The body of a rotary valve, between gearbox and valve head. Datum: gearbox face z = 0, z forward on the valve's axis, x right, y up (mm).

- Gearbox: pilot bore 14, 2 deep; M2.5 threads on radius 16.5 at 90, 210 and 330°; a 2 mm dowel at x 0, y -16.5, standing out 2.
- Front plate: bore 40, front face at z 11.5.
- Inside, loaded from the front: a rotor with an O-ring, z 8.8 to 13, which needs a 17 bore; the ring stands 17.3 across when free. Behind it are springs and a thrust bearing, 16 diameter, pushing back on z 1 with 130 N. The rotor's 8 mm stem runs in a bush of 10 outside.
- Valve discs 16 diameter, z 13 to 17. A leak there must show ahead of the plate.
- Valve head: face at z 19.5, spigot 17.77; M2.5 screws on radius 11 at 90, 225 and 315°; 2 mm dowel at x -11.5.
- Syringe thrust on the head: 145 N upward at z 24.5.
- 1,500 a year.

Rotor, bush and head must be coaxial, so neck, cavity and bush seat are turned in one chucking from 6061-T6, and the rear spigot afterwards. The holes follow on the mill, and the part is anodised black.

The flange is 39.7 across and 11.5 thick, flush with the plate's front face and 0.15 clear in its bore. Its screw heads sink 2.5. A neck of 27 carries the head 8 ahead of the plate and is thick enough for the head's M2.5 threads.

The O-ring runs in a 17 mm bore. Ahead of it the bore opens to 17.8 through a short cone. The ring, 17.3 across when free, therefore passes the 2.5 mm weep hole untouched as the rotor is loaded. The weep hole leaves the neck sideways, 5.5 ahead of the plate, where a leak can be seen. The wide throat also centres the head's spigot.

The model, in OpenSCAD:

```openscad
// Valve seat.

$fn = 96;
eps = 0.01;

LEAD_IN = 0.3;  // chamfers at bores, spigots and shaft ends
MOUTH = 0.25;  // chamfers at tapped holes
SLIP = 0.03;
CLEAR = 2.9;
TAP_DRILL = 2.05;
DRILL_POINT = 140;
REAM_STOCK = 0.2;
REAM_ROOM = 0.6;
VALVE_TAP = [2.5, 6, 7.5];  // thread, tapped length, drilled depth
DOWEL_SEAT = 4;
DOWEL_SOCKET = 2.2;
EAR_Y = 11.5;
SPIGOT_D = 14;
SPIGOT_L = 1.5;
FLANGE_D = 39.7;
SEAT_NECK_D = 27;
SEAT_NECK_L = 8;
SEAT_L = EAR_Y + SEAT_NECK_L;
FLANGE_SCREW_R = 16.5;
FLANGE_SCREW_AT = [90, 210, 330];
FLANGE_SINK_D = 5.5;
FLANGE_SINK_H = 2.5;
SEAT_PIN_AT = [0, -FLANGE_SCREW_R];  // one dowel clocks the seat on the gearbox within 0.09 degrees, and one way only
WEEP_D = 2.5;
WEEP_Y = -5.5;
WEEP_MOUTH = 0.4;
HEAD_SCREW_R = 11;
HEAD_SCREW_AT = [90, 225, 315];
HEAD_PIN_R = 11.5;
CAVITY_D = 17;
CAVITY_Z = 1;
THROAT_D = 17.8;  // wider than the O-ring, which passes the weep hole untouched
THROAT_Z = 14.8;
THROAT_CONE = 1.2;
PIN_D = 2;
STEM_BUSH_D = 10;

function polar(radius, angle) = [radius * cos(angle), radius * sin(angle)];

function drill_point(d) = d / 2 / tan(DRILL_POINT / 2);

// What a drill takes away, from z = 0 down.
module drilled(d, depth, mouth) {
    rotate_extrude()
        polygon([
            [0, eps], [d / 2 + mouth, eps], [d / 2 + mouth, 0], [d / 2, -mouth],
            [d / 2, -depth], [0, -depth - drill_point(d)]
        ]);
}

// A hole of diameter d, tapped or reamed over length in a drilled hole of diameter core.
module stepped(d, length, core, depth, mouth) {
    rotate_extrude()
        polygon([
            [0, eps], [d / 2 + mouth, eps], [d / 2 + mouth, 0], [d / 2, -mouth],
            [d / 2, -length], [core / 2, -length],
            [core / 2, -depth], [0, -depth - drill_point(core)]
        ]);
}

module tapped(m, length, depth) {
    stepped(m, length, TAP_DRILL, depth, MOUTH);
}

module reamed(d, length) {
    stepped(d, length, round((d - REAM_STOCK) * 10) / 10, length + REAM_ROOM, LEAD_IN);
}

module flange_screw_hole() {
    translate([0, 0, -EAR_Y - eps])
        cylinder(d = CLEAR, h = EAR_Y + 2 * eps);
    translate([0, 0, -FLANGE_SINK_H])
        cylinder(d = FLANGE_SINK_D, h = FLANGE_SINK_H + eps);
}

module valve_seat_profile() {
    spigot = (SPIGOT_D - SLIP) / 2;
    flange = FLANGE_D / 2;
    neck = SEAT_NECK_D / 2;
    e = LEAD_IN;
    polygon([
        [STEM_BUSH_D / 2, -SPIGOT_L], [spigot - e, -SPIGOT_L], [spigot, e - SPIGOT_L], [spigot, 0],
        [flange - e, 0], [flange, e], [flange, EAR_Y - e], [flange - e, EAR_Y],
        [neck, EAR_Y], [neck, SEAT_L - e], [neck - e, SEAT_L],
        [THROAT_D / 2 + e, SEAT_L], [THROAT_D / 2, SEAT_L - e], [THROAT_D / 2, THROAT_Z],
        [CAVITY_D / 2, THROAT_Z - THROAT_CONE], [CAVITY_D / 2, CAVITY_Z],
        [STEM_BUSH_D / 2 + e, CAVITY_Z], [STEM_BUSH_D / 2, CAVITY_Z - e]
    ]);
}

difference() {
    rotate_extrude($fn = 192)
        valve_seat_profile();

    for (a = FLANGE_SCREW_AT)
        translate([each polar(FLANGE_SCREW_R, a), EAR_Y])
            flange_screw_hole();

    for (a = HEAD_SCREW_AT)
        translate([each polar(HEAD_SCREW_R, a), SEAT_L])
            tapped(VALVE_TAP[0], VALVE_TAP[1], VALVE_TAP[2]);

    // dowel that clocks the head
    translate([-HEAD_PIN_R, 0, SEAT_L])
        reamed(PIN_D, DOWEL_SEAT);

    // takes the gearbox's dowel
    translate(SEAT_PIN_AT)
        rotate([180, 0, 0])
            reamed(PIN_D + SLIP, DOWEL_SOCKET);

    // a leak between the discs shows here
    translate([SEAT_NECK_D / 2, 0, EAR_Y - WEEP_Y])
        rotate([0, 90, 0])
            drilled(WEEP_D, (SEAT_NECK_D - CAVITY_D) / 2 + 0.5, WEEP_MOUTH);
}
```
